Design the fixed part of a small outrunner motor that drives a 7-inch propeller. Heights are in mm above the arm that it stands on.

- Arm: four M3 screws on a 19 circle come up from below and reach height 4.
- Bearings: two of 5 x 11 x 5, outer faces at heights 3 and 14.
- Stator: bore 13, from height 7 to 14, bonded on. Its windings and their links hang down to height 4.6, outside a radius of 8.
- The shaft's end, with a 7 wide washer and screw, is fitted from below.

Thrust pulls the shaft up with 25 N, which arrives as an upward push on the lower bearing. The stator's reaction is 0.3 N m. The bearings must line up well enough for 21,500 rpm and an air gap under 0.2. Dust and 40 °C air. We need 8,000 a year, as light as they can be.

Alignment comes first, so the bearing seats and the stator's tube are turned on one axis in 7075-T6, and the foot is milled afterwards.

The bearings go in from opposite ends against one shoulder, 1 mm thick and 9.6 mm in bore. Thrust pushes the lower bearing up against it, so neither press fit nor glue carries the 25 N. The seats are 10.985 mm, a light press on 11 mm.

Outside, the tube is 12.97 mm, which leaves a thin film of glue in the stator and a wall of 1 mm. Below the stator a 14 mm neck gives it a ledge to sit on and stays clear of the windings.

The foot is 4 mm thick, so the screws have 4 mm of thread and end flush under the windings. It is a 15 mm disc with four lobes of 3 mm radius round the screws. At 0.3 N m each screw takes only 0.3 / 0.0095 / 4 = 8 N sideways, so nothing more is needed between the lobes.

The part in CadQuery (millimetres):

```python
"""Motor base."""

import math
import cadquery as cq

MOTOR_PCD = 19
MOTOR_HOLES = [
    (MOTOR_PCD / 2 * math.cos(math.radians(a)), MOTOR_PCD / 2 * math.sin(math.radians(a)))
    for a in (45, 135, 225, 315)
]
STATOR_LOW = 7
STATOR_H = 7
STATOR_BORE = 13
STATOR_TOP = STATOR_LOW + STATOR_H
FOOT_T, LOBE_R, FOOT_WAIST_R, NECK_D = 4, 3, 7.5, 14
BEARING_D = 11
BEARING_W = 5
BEARING_SHOULDER_D = 9.6
BEARING_LEVELS = (3, STATOR_TOP - BEARING_W)
GLUE_GAP = 0.03
LEAD_IN = 0.3
BEARING_SEAT_D = BEARING_D - 0.015


def turned(points):
    """A round piece from its half section (radius, z), revolved about z."""
    return cq.Workplane("XZ").polyline(points).close().revolve(360, (0, 0, 0), (0, 1, 0))


def at_waist(edge):
    """Whether an upright edge stands where a lobe meets the waist of the foot."""
    c = edge.Center()
    return abs(math.hypot(c.x, c.y) - FOOT_WAIST_R) < 0.01 and abs(c.y) > 1


lower, upper = BEARING_LEVELS
seat, shoulder, tube = BEARING_SEAT_D / 2, BEARING_SHOULDER_D / 2, (STATOR_BORE - GLUE_GAP) / 2

foot = (
    cq.Workplane("XY")
    .circle(FOOT_WAIST_R)
    .extrude(FOOT_T)
    .union(cq.Workplane("XY").pushPoints(MOTOR_HOLES).circle(LOBE_R).extrude(FOOT_T))
    .edges("|Z")
    .filter(at_waist)
    .fillet(2.2)
)

neck = turned([
    (0, FOOT_T),
    (NECK_D / 2, FOOT_T),
    (NECK_D / 2, STATOR_LOW),
    (tube, STATOR_LOW),
    (tube, STATOR_TOP - LEAD_IN),
    (tube - LEAD_IN, STATOR_TOP),
    (0, STATOR_TOP),
])

bore = turned([
    (0, 0),
    (seat + LEAD_IN, 0),
    (seat, LEAD_IN),
    (seat, lower + BEARING_W),
    (shoulder, lower + BEARING_W),
    (shoulder, upper),
    (seat, upper),
    (seat, STATOR_TOP - LEAD_IN),
    (seat + LEAD_IN, STATOR_TOP),
    (0, STATOR_TOP),
])

screw_holes = cq.Workplane("XY").pushPoints(MOTOR_HOLES).circle(1.5).extrude(FOOT_T)

result = foot.union(neck).cut(bore).cut(screw_holes)
```
